At the root of each digit of a robot hand, one short shaft carries the whole digit. This part is the inner of its two bearings; the outer one sits 9.15 mm away.

- Shaft: hardened and ground steel, 2.97 mm, with a shoulder of 3.6 mm that runs against the bearing's outward face.
- Seat: an 8 mm bore in an aluminium case, on a shoulder with a 7 mm opening. From 2.6 mm above the shoulder, a gear's pocket cuts into the bore.
- Load: a knock of 25 N on a straight fingertip, 144 mm from the outer bearing, which puts about 400 N across this one.
- Motion: to and fro by less than half a turn, at up to 545 degrees a second; greased at assembly.
- Play in the bearing shows at the fingertip some fifteen times larger, so keep it small.
- 500 a year.

The 400 N come as a knock while the shaft hardly turns. A ball bearing for an 8 mm seat would dent its races. A plain bush spreads the load: 400 / (3 x 2.3) = 58 MPa, which phosphor bronze takes at this speed. The surface moves at only 14 mm/s.

I turn it from bar and ream the bore to 3 mm, for 0.03 mm of play on the shaft. The outside is 8.03 mm, a press of 0.03 in the seat, and the length of 2.5 mm ends 0.1 mm short of the gear's pocket. I expect the press to close the bore by about 0.01 mm, so each bush is tried with its shaft once it is in.

All edges have a 0.1 mm chamfer. Outside, it starts the press straight. Inside, it keeps a burr off the shaft, and it is small because every tenth there comes off the 2.5 mm that bear, and off the narrow face on which the shaft's shoulder runs.

CAD program (CadQuery, mm):

```python
"""Lower bush."""

import cadquery as cq

LOWER_BEARING = (2.5, 8, 2.5)
ROOT_BORE = 3
ROOT_PRESS = 0.03
ROOT_EDGE = 0.1

_, seat, width = LOWER_BEARING

result = (
    cq.Workplane("XY")
    .circle((seat + ROOT_PRESS) / 2)
    .circle(ROOT_BORE / 2)
    .extrude(width)
    .edges("%CIRCLE")
    .chamfer(ROOT_EDGE)
)
```
